The head of a stage robot is a box with a fan that blows up through its crown. Design the panel that closes the box on top and carries the fan. Datum: centre of the panel.

Requirements:
- It lies between four walls whose inner faces are 124 mm apart both ways, flush with their top edges, which are 3 mm above the ledges it rests on. Each wall's two upper corners are rounded to a 9 mm radius.
- The ledges are two brackets with M2 threads at (0, ±48).
- Fan underneath: 80 mm frame, 76 mm bore, four M3 screws on a 71.5 mm square, 36 g.
- A guard 84 mm square is clamped on top by the same four screws.
- Seen close up under stage lights; it should need no paint.
- It must come off to reach the inside of the head.
- One needed.

With only a 36 g fan to carry, looks and flatness decide. I take 3 mm opal acrylic: coloured right through, glossy as bought, and as thick as the step from ledge to top edge. A laser cuts the outline and every hole in one setting and leaves a clean edge.

The panel is 124 mm square, line to line with the walls, so an edge may need dressing at assembly. Its corners have a 9 mm radius, like the walls' upper corners, so that none juts out where the walls fall away. Seen from above, this leaves a gap of up to 3.7 mm in each corner of the box.

The opening is 76 mm, the same as the fan's bore, so no lip stands in the air. The fan's 3.4 mm holes keep about 11 mm of acrylic between themselves and the opening, a safe distance for a brittle sheet under a screw.

Two 2.2 mm holes at (0, ±48) take the bracket screws. They lie 6 mm outside the guard's edge, so the panel lifts out with fan and guard still on it. Four 5 mm holes sit near the corners.

The model, in CadQuery:

```python
"""Head top."""

import cadquery as cq

PANEL = 3
M2_HOLE = 2.2
M3_HOLE = 3.4
FAN_PITCH = 71.5
FAN_BORE = 76
FAN_HOLES = [(x * FAN_PITCH / 2, y * FAN_PITCH / 2) for x in (-1, 1) for y in (-1, 1)]
HEAD, HEAD_CORNER = 130, 9
INSIDE = HEAD / 2 - PANEL
BRACKET_FAR = 14
CROWN_HOLES = (100, 100)
CROWN_HOLE_D = 5

top = (
    cq.Workplane("XY")
    .rect(2 * INSIDE, 2 * INSIDE)
    .extrude(PANEL)
    .edges("|Z")
    .fillet(HEAD_CORNER)
    .faces(">Z")
    .workplane(origin=(0, 0, PANEL))
    .hole(FAN_BORE)
    .pushPoints(FAN_HOLES)
    .hole(M3_HOLE)
    .pushPoints([(0, side * (INSIDE - BRACKET_FAR)) for side in (1, -1)])
    .hole(M2_HOLE)
    .rarray(*CROWN_HOLES, 2, 2)
    .hole(CROWN_HOLE_D)
)

result = top
```
